Three electronic boxes on a drone must ride together, shielded from rotor vibration at 41 to 50 Hz. Measured from the middle, x across and y along, they are a flight controller of 44 × 76 mm at y = 0, a receiver of 56 × 26 mm at y = −70 and a radio of 64 × 28 mm at y = 70, together 143 g. Their M3 threads, 5 mm deep, open downward: the controller's at (±15, ±31), the others' at x = ±18 on their own centres. Four hollow rubber balls, each 0.5 N/mm, carry the tray 8 mm above the frame; they have 7 mm necks, a 10 mm lip and a groove for a 2 mm plate. Leads rise at x = ±62. It stays dry under a cover. Output is 100 a year.

With this tray the boxes weigh about 0.2 kg. Four balls of 0.5 N/mm then give √(2,000 / 0.2) / 2π = 16 Hz, well under the rotors' 41 Hz.

The balls' groove asks for 2 mm, so I rout the tray from 2 mm phenolic laminate: flat, light and not conducting under the electronics.

Mount holes of 7 mm lie at (±38, ±72). Wider mounts would raise the rocking frequency toward the rotors', so I keep them close: a 10 mm lip clears the radio's side by 1 mm.

The tray is 172 mm long, 2 mm past the radio's end, and 108 mm wide, which leaves the leads room to move beside it. Corners have an 8 mm radius, so they do not cut a lead.

Eight 3.4 mm holes take M3 screws from below. Their low heads fit easily in the 8 mm under the tray.

CAD program (FreeCAD, mm):

```python
"""Avionics tray."""

import FreeCAD as App
import Part
from FreeCAD import Vector

CLEAR = {2: 2.4, 3: 3.4, 4: 4.5, 5: 5.5}
PANEL_T = 2
MOUNT_NECK = 7
TRAY, TRAY_MOUNTS = (108, 172), (76, 144)  # close enough across to keep the tray's rocking under 29 Hz
AUTOPILOT, RECEIVER, RADIO = (44, 76, 16, 0), (56, 26, 12, -70), (64, 28, 16, 70)


def corners(w, h, y=0):
    return [(a * w / 2, y + b * h / 2) for a in (-1, 1) for b in (-1, 1)]


TRAY_HOLES = corners(*TRAY_MOUNTS)
MODULE_HOLES = corners(AUTOPILOT[0] - 14, AUTOPILOT[1] - 14) + [(s * 18, m[3]) for m in (RECEIVER, RADIO) for s in (-1, 1)]


def holes(d, spots):
    return [Part.makeCylinder(d / 2, PANEL_T + 2, Vector(x, y, -1)) for x, y in spots]


tray = Part.makeBox(TRAY[0], TRAY[1], PANEL_T, Vector(-TRAY[0] / 2, -TRAY[1] / 2, 0))
tray = tray.makeFillet(8, [e for e in tray.Edges if abs(e.BoundBox.ZLength - PANEL_T) < 0.01])
tray = tray.cut(holes(MOUNT_NECK, TRAY_HOLES) + holes(CLEAR[3], MODULE_HOLES))

result = tray
Part.show(result)
```
